- Face half of a toy robot's head. Datum: head centre, x sideways, y backward, z up.
- Rear half: meets it at y = 0. The seam is an ellipse 73 wide and 67.6 high, cut flat at x = ±34.8 and z = -31.4, with a collar 41.8 wide at the bottom. Tapping screws ST2.2 x 6.5, the same as for the board, come from behind at (x, z) = (0, 30) and (±22.5, -21.3).
- Neck: an oval 28 x 20 centred on y = -1. The head's floor is held between faces at z = -31.5 and -29.5.
- Ears: necks 8 (y) x 10 (z) at z = 0, trapped in the seam. They grip the side wall between x = 32.85 and 34.85.
- Lens: about 45 x 20 in its opening, fitted from inside, centred near z = 0.5. Its flange reaches 1.8 further all round behind the wall, about 49 x 23 in all.
- Circuit board: front face at y = -14, screw holes at x = 0, z = ±16.
- Loads: 70 N pull on an ear; a 1 m drop in the carton.
- 100,000 a year.

Everything that joins this half comes from behind or lies in the seam, so it can be moulded in ABS and pulled straight forward without slides.

The wall is 1.8 mm. It leaves 0.2 mm in the 2 mm gaps at ears and neck, so the rear half can close without force. The openings for neck and ears are half-holes in the seam; those for the ears lean 3 degrees where the mould halves shut on each other. The neck is widest at y = -1. The sides of a plain oval hole would close in by 0.07 mm each from there to the seam, a slight undercut, so they run straight from there and open from x = ±14.15 at y = -1 to ±14.2 at the seam.

Three bosses of 4.6 mm take the screws. Each ends in a spigot 3.7 mm across and 1 mm high that lines up the rear half. Webs 2.4 mm thick tie the bosses to the wall, as a free boss would be the first thing to snap in a drop. Two posts end at y = -14 for the board.

The lens opening runs along the pull. Face plate, mouth, stripes and crest stand 0.5 to 1.2 mm proud, which gives the face its lines in the same shot.

The model, in FreeCAD:

```python
"""Head front."""

import math
import FreeCAD as App
import Part
from FreeCAD import Vector

SKIN = 1.8
DRAFT, CORE_DRAFT, SHUT_OFF = 0.8, 0.6, 3  # the last is for edges along which the halves of a mould shut on each other
COVE = 0.8  # inside corners between walls
RELIEF = 0.5
HIGH_RELIEF = 1.0
PILOT = 1.7
BOSS = 4.6
SPIGOT, SPIGOT_HIGH = 3.7, 1.0  # each boss ends in a spigot that locates the other half
HEAD_AT = (0, 1, 165)
HEAD_HALF, HEAD_R = 36.5, 33.8
EAR_FLAT, CHIN_Z = 34.8, -31.4
COLLAR = (20.9, 16.6)
CREST_HIGH, CREST_HALF, STRIPE_X, STRIPE_WIDE = 1.2, 9.1, 15.3, 4.4
FACE_PLATE = ((0, 14.5, 40), (18, 13, 1), (21.3, 15.5, 1), (28.5, 11.8, 10), (33.3, 6, 1), (32.8, -8.4, 1), (27.5, -14.2, 10), (17, -20.6, 20), (0, -24.6, 40))
VISOR = ((0, 11.4, 70), (22.6, 7.4, 2.2), (22.2, -8, 2.2), (0, -9.8, 120))
MOUTH = ((0, -14.4, 80), (14, -13.9, 1.4), (14, -17, 1.4), (0, -17.6, 80))
BROW_DOT = (15, 17.2)
HEAD_SCREWS = ((0, 30), (22.5, -21.3), (-22.5, -21.3))
EAR_NECK = (8, 10)
BOARD_Y = -14
BOARD_HOLES = 32
NECK = (14, 10)
X, Y, Z = Vector(1, 0, 0), Vector(0, 1, 0), Vector(0, 0, 1)


def tan(degrees):
    return math.tan(math.radians(degrees))


def both(half):
    """A whole outline or line from its +x half."""
    return [*half, *[(-p[0], *p[1:]) for p in half[::-1] if p[0]]]


def rect(u0, u1, v0, v1, radius=0):
    return [(u0, v0, radius), (u1, v0, radius), (u1, v1, radius), (u0, v1, radius)]


def clockwise(points):
    return sum(a[0] * b[1] - b[0] * a[1] for a, b in zip(points, [*points[1:], points[0]])) < 0


def mitred(a, b, c, by):
    """The corner b of the line a, b, c, moved to its right."""
    u = Vector(b[0] - a[0], b[1] - a[1], 0).normalize()
    v = Vector(c[0] - b[0], c[1] - b[1], 0).normalize()
    step = (u + v).cross(Z) * (by / (1 + u.dot(v)))
    return b[0] + step.x, b[1] + step.y


def inset(points, by):
    """An outline moved inward, with its round corners kept concentric."""
    way = by if clockwise(points) else -by
    moved = []
    for k, p in enumerate(points):
        radius = p[2] if len(p) > 2 else 0
        moved.append((*mitred(points[k - 1], p, points[(k + 1) % len(points)], way), max(radius - by, 0)))
    return moved


def band(a, b, wide):
    """The outline of a strip along a line."""
    step = Vector(b[0] - a[0], b[1] - a[1], 0).normalize().cross(Z) * (wide / 2)
    return [(a[0] + step.x, a[1] + step.y), (b[0] + step.x, b[1] + step.y),
            (b[0] - step.x, b[1] - step.y), (a[0] - step.x, a[1] - step.y)]


def outline(points, y):
    """A wire through points (x, z) at y. Corners are rounded by their third number."""
    corners = []
    for k, p in enumerate(points):
        here, r = Vector(p[0], y, p[1]), p[2] if len(p) > 2 else 0
        u, v = (Vector(q[0], y, q[1]) - here for q in (points[k - 1], points[(k + 1) % len(points)]))
        half = u.getAngle(v) / 2
        reach = min(r / math.tan(half), 0.49 * u.Length, 0.49 * v.Length)
        u.normalize()
        v.normalize()
        if reach > 0.01:
            middle = (u + v).normalize() * (reach * (1 - math.sin(half)) / math.cos(half))
            corners.append((here + u * reach, here + middle, here + v * reach))
        else:
            corners.append((here,))
    edges = []
    for this, following in zip(corners, corners[1:] + corners[:1]):
        if len(this) > 1:
            edges.append(Part.Arc(*this).toShape())
        edges.append(Part.LineSegment(this[-1], following[0]).toShape())
    return Part.Wire(edges)


def prism(points, start, end, draft=0):
    """An outline (x, z) drawn at y = start and extruded to end, narrowing by draft."""
    base = outline(points, start)
    if draft:
        return Part.makeLoft([base, outline(inset(points, abs(end - start) * tan(draft)), end)], True, True)
    return Part.Face(base).extrude(Y * (end - start))


def rod(at, d, start, end, draft=0):
    """A round body along Y of diameter d at start, narrowing by draft toward end."""
    long = abs(end - start)
    body = Part.makeCone(d / 2, d / 2 - long * tan(draft), long) if draft else Part.makeCylinder(d / 2, long)
    # the seam points away from the middle of the head, so that the web of a boss covers it
    outward = App.Rotation(Y, -math.degrees(math.atan2(at[1], at[0])))
    along = App.Rotation(X, 90 if end < start else -90)
    body.Placement = App.Placement(Vector(at[0], start, at[1]), outward * along)
    return body


def lead_in(at, d, face, into, size=0.3):
    """The chamfer at the mouth of a hole; into is 1 or -1 along the axis."""
    return rod(at, d + 2 * size + 0.2, face - 0.1 * into, face + (size + 0.1) * into, 45)


def oval(half_x, half_y, start, end):
    edge = Part.Ellipse(Vector(0, 0, start), half_x, half_y).toShape()
    return Part.Face(Part.Wire([edge])).extrude(Z * (end - start))


def raised(skin, prisms):
    """What the prisms cut from a skin that lies a little outside the shell."""
    return [skin.common(p) for p in prisms]


def bosses(spots):
    return [rod(at, BOSS, 1, -40, -CORE_DRAFT) for at in spots]


def spigots(spots):
    return [rod(at, SPIGOT, -0.5, SPIGOT_HIGH, 3) for at in spots]


def pilot(at, start, end):
    return rod(at, PILOT + 0.08, start, end, CORE_DRAFT)


def pilots(spots, deep):
    return [hole for at in spots for hole in (pilot(at, SPIGOT_HIGH + 0.1, -deep), lead_in(at, PILOT, SPIGOT_HIGH, -1, 0.2))]


def skull(out=0):
    half, r = HEAD_HALF + out, HEAD_R + out
    x = half - 0.3
    angle = math.acos(x / half)
    z = r * math.sin(angle)
    arc = Part.Ellipse(Vector(half, 0, 0), Vector(0, 0, r), Vector(0, 0, 0)).toShape(angle, math.pi - angle)
    rest = Part.makePolygon([Vector(-x, 0, z), Vector(-x, 0, 0), Vector(x, 0, 0), Vector(x, 0, z)])
    return Part.Face(Part.Wire([arc, *rest.Edges])).revolve(Vector(0, 0, 0), X, 180)


def head_body(out=0):
    """Half of the head with its collar and the flats for the ears."""
    body = skull(out).fuse(oval(COLLAR[0] + out, COLLAR[1] + out, CHIN_Z - 2, -20))
    body = body.common(prism(rect(-EAR_FLAT - out, EAR_FLAT + out, CHIN_Z - out, 40), 0, -40, DRAFT))
    return body.removeSplitter().Solids[0]


def head_room():
    """The hollow of a half, rounded where the collar meets its floor."""
    room = head_body(-SKIN)
    floor = min(room.Faces, key=lambda f: f.CenterOfMass.z)
    return room.makeFillet(COVE, [e for e in floor.Edges if e.BoundBox.YMin < -1])


def crown():
    """The crest and the two stripes that run over the top."""
    crest = both(((CREST_HALF + 0.3, 40), (CREST_HALF, 17.3, 5.5)))
    stripes = [rect(x - STRIPE_WIDE / 2, x + STRIPE_WIDE / 2, 22.8, 40, 1.8) for x in (STRIPE_X, -STRIPE_X)]
    return [*raised(skull(CREST_HIGH), [prism(crest, 1, -33, DRAFT)]),
            *raised(skull(HIGH_RELIEF), [prism(stripe, 1, -26, DRAFT) for stripe in stripes])]


def head_ties(wide):
    """Webs that join the screw bosses to the wall"""
    return [prism(band(at, (at[0] * 1.3, at[1] * 1.3), wide), 1, -24) for at in HEAD_SCREWS]


def neck_hole():
    """Half an oval in front of the neck's middle; from there its sides open toward the seam, so that the core pulls out."""
    x, y, z = NECK[0] + 0.15, -HEAD_AT[1], CHIN_Z - 1
    wide = x + (1 - y) * tan(SHUT_OFF)
    front = Part.Ellipse(Vector(0, y, z), x, NECK[1] + 0.15).toShape(math.pi, 2 * math.pi)
    sides = Part.makePolygon([Vector(*p, z) for p in ((x, y), (wide, 1), (-wide, 1), (-x, y))])
    return Part.Face(Part.Wire([front, *sides.Edges])).extrude(Z * 4)


def head_notches():
    """The neck hole and the holes for the ears."""
    ears = [prism(rect(s * (EAR_FLAT - 3), s * (EAR_FLAT + 1), -EAR_NECK[1] / 2 - 0.35, EAR_NECK[1] / 2 + 0.35), 1, -(EAR_NECK[0] / 2 + 0.1), SHUT_OFF) for s in (1, -1)]
    return [neck_hole(), *ears]


def head_front_shell():
    posts = [(0, s * BOARD_HOLES / 2) for s in (1, -1)]
    pads = [*raised(skull(RELIEF), [prism(both(FACE_PLATE), -5, -40)]),
            *raised(skull(HIGH_RELIEF), [prism(both(MOUTH), -5, -40)]),
            *raised(skull(RELIEF), [rod(at, 4.2, -5, -40) for at in both([BROW_DOT])]),
            *crown()]
    shell = head_body().multiFuse(pads).removeSplitter()

    supports = bosses(HEAD_SCREWS) + head_ties(2.4)
    supports += [rod(at, BOSS, BOARD_Y, -40, -CORE_DRAFT) for at in posts]  # posts for the board
    room = head_room().cut(supports[0].multiFuse(supports[1:]))

    shell = shell.cut(room).multiFuse(spigots(HEAD_SCREWS)).removeSplitter()
    for hole in pilots(HEAD_SCREWS, 10):
        shell = shell.cut(hole)
    for at in posts:
        shell = shell.cut(pilot(at, BOARD_Y + 0.1, BOARD_Y - 12.5))
    return shell


def head_front_windows():
    return [prism(both(VISOR), -18, -40)]


result = head_front_shell()
for opening in head_front_windows() + head_notches():
    result = result.cut(opening)
result = result.removeSplitter()
Part.show(result)
```
